This part carries a ukulele's fingerboard, nut and four tuners, and the player's hand slides along it. Take as datum the middle of the body's end at the level of its top. The body offers a flat 46.6 mm wide and 57 mm deep, with two 8 mm dowels standing out 17 mm, 15 and 38 mm below the datum. The fingerboard lies at datum level, 44.5 mm wide at the body and 35 mm at the nut, whose front is 213.1 mm away; the nut is 4.5 mm thick. Tuners need 8 mm holes through 11.5 mm of wood, with pilot holes 9 mm before and 16 mm beyond each post. Their buttons start 17 mm outward of the post, and strings wind 4.2 mm above the face. The strings pull 180 N, 6 mm above the fingerboard's bed at the nut. 2,000 a year.

One piece of mahogany forms heel, neck and head, routed from front and back. The heel is 55 mm deep and the head drops about 45 mm, so one billet holds both.

The head leans back 17 degrees. If it were level, strings would fall less than 3 mm from nut to post and could jump out. It is about 60 mm wide, which leaves over 4 mm between its edge and the buttons. Its back runs out into the neck on R30.

Behind the first fret the neck is about 14 mm deep. Even taken as a triangle 36 mm wide, the stress is 180 x 10.7 / 294 = 6.6 MPa, so it needs no metal rod.

The dowel holes are 18 mm deep, leaving 1 mm for glue. The head's grain is short, which I accept.

CAD program (build123d, mm):

```python
"""Neck."""

import math
from build123d import *

DOWEL_D = 8
DOWEL_Z = (-15, -38)
HEEL_HOLE_L = 18
SCALE = 384.2
BODY_FRET = 14
NUT_W = 35
JOIN_W = 44.5
NUT_T = 4.5
HEAD_ANGLE, HEAD_T, HEAD_EDGE_R, HEEL_DEPTH = 17, 11.5, 1, 55
RUN_OUT_R = 30  # of the head's back
HEAD_THROAT, HEAD_SHOULDER, HEAD_CORNER, HEAD_L, HEAD_R = (20.5, 14), (27, 27), (30.5, 106), 117, 12
POSTS = [(15.5, 39.5), (17.5, 77.5)]
CARVING = [(15, -3, -60, 23.5, -60), (17.5, -3, -40, 25, -45), (21, -3, -17, 27.5, -30), (24, -4, 3, 36, -21.5),
           (23, 22, 2, 51, -17), (22, 55, 2, 72, -15.5), (21, 105, 2, 105, -15), (20, 150, 2, 150, -14.5),
           (19.5, 180, 2, 180, -14), (18.5, 208, 2, 208, -14), (27, 224, 2, 224, -22), (52, 255, 2, 255, -50)]
FULLNESS = 0.6  # a shallow C
BASE_SCREWS = (-9, 16)
PILOT_D = 1.5
PILOT_L = 9
BUSH_D = 8


def cos(a):
    return math.cos(math.radians(a))


def tan(a):
    return math.tan(math.radians(a))


def half_width(y):
    return NUT_W / 2 + (NUT_Y - y) * tan(BOARD_TAPER)


NUT_Y = SCALE * (1 - 2 ** (-BODY_FRET / 12))
BOARD_TAPER = math.degrees(math.atan((JOIN_W - NUT_W) / 2 / NUT_Y))
HEAD = Plane(Pos(0, NUT_Y + NUT_T, 0) * Rot(-HEAD_ANGLE, 0, 0))  # the head's face
TUNERS = [(-x, y) for x, y in POSTS] + POSTS[::-1]  # in the order of the strings
LOW = (Align.CENTER, Align.CENTER, Align.MIN)


def carving():
    """The rounded back of heel and neck: a loft through the rows, whose corners are first eased."""
    rows, sections = CARVING, []
    for _ in range(2):
        rows = [rows[0], *([p + t * (q - p) for p, q in zip(a, b)] for a, b in zip(rows, rows[1:]) for t in (0.25, 0.75)), rows[-1]]
    for half, chord_y, chord_z, crown_y, crown_z in rows:
        middle, across = Vector(0, chord_y, chord_z), Vector(half, 0, 0)
        bulge = middle + (Vector(0, crown_y, crown_z) - middle) * 4 / 3
        with BuildLine() as section:
            back = Bezier(middle - across, bulge - across * FULLNESS, bulge + across * FULLNESS, middle + across)
            Line(back @ 1, back @ 0)
        sections.append(section.wire())
    return Solid.make_loft(sections)


def neck_plan():
    """The outline of neck and head, seen square to the head's face."""
    heel, nut = [(half_width(y), (y - HEAD.origin.Y) * cos(HEAD_ANGLE)) for y in (-20, HEAD.origin.Y)]
    with BuildSketch() as plan:
        with BuildLine():
            Polyline((0, heel[1]), heel, nut)
            ThreePointArc(nut, HEAD_THROAT, HEAD_SHOULDER)
            FilletPolyline(HEAD_SHOULDER, HEAD_CORNER, (0, HEAD_L), radius=HEAD_R)
            mirror(about=Plane.YZ)
        make_face()
    return plan.sketch


with BuildPart() as outline:  # down from the head's face, whose edge is rounded
    extrude(neck_plan(), NUT_Y, dir=(0, 0, -1))
    fillet(outline.edges().group_by(Axis.Z)[-1], HEAD_EDGE_R)
with BuildPart() as neck:
    add(carving())
    with Locations((0, CARVING[-1][1] - 2, 0)):  # the head's blank
        Box(2 * HEAD_L, HEAD_L, HEAD_L, align=(Align.CENTER, Align.MIN, Align.CENTER))
    add(HEAD * outline.part, mode=Mode.INTERSECT)
    for face in (Plane.XY, Plane.XZ, Plane.YX.offset(HEEL_DEPTH)):  # fingerboard's bed, heel's seat and cap
        split(bisect_by=face, keep=Keep.BOTTOM)
    with BuildSketch(Plane(HEAD.origin, HEAD.y_dir, HEAD.x_dir)):  # the head's back runs out into the neck
        with Locations((HEAD_L, -HEAD_T - RUN_OUT_R)):
            SlotCenterToCenter(2 * (HEAD_L - HEAD_THROAT[1]), 2 * RUN_OUT_R)
    extrude(amount=JOIN_W, both=True, mode=Mode.SUBTRACT)
    with Locations(HEAD), Locations(*TUNERS):
        Hole(BUSH_D / 2)
    with Locations(HEAD.offset(-HEAD_T)), Locations(*TUNERS), Locations(*[(0, y) for y in BASE_SCREWS]):
        Cylinder(PILOT_D / 2, PILOT_L, align=LOW, mode=Mode.SUBTRACT)
    with Locations(Plane.XZ), Locations(*[(0, z) for z in DOWEL_Z]):
        Hole(DOWEL_D / 2, HEEL_HOLE_L)

result = neck.part
```
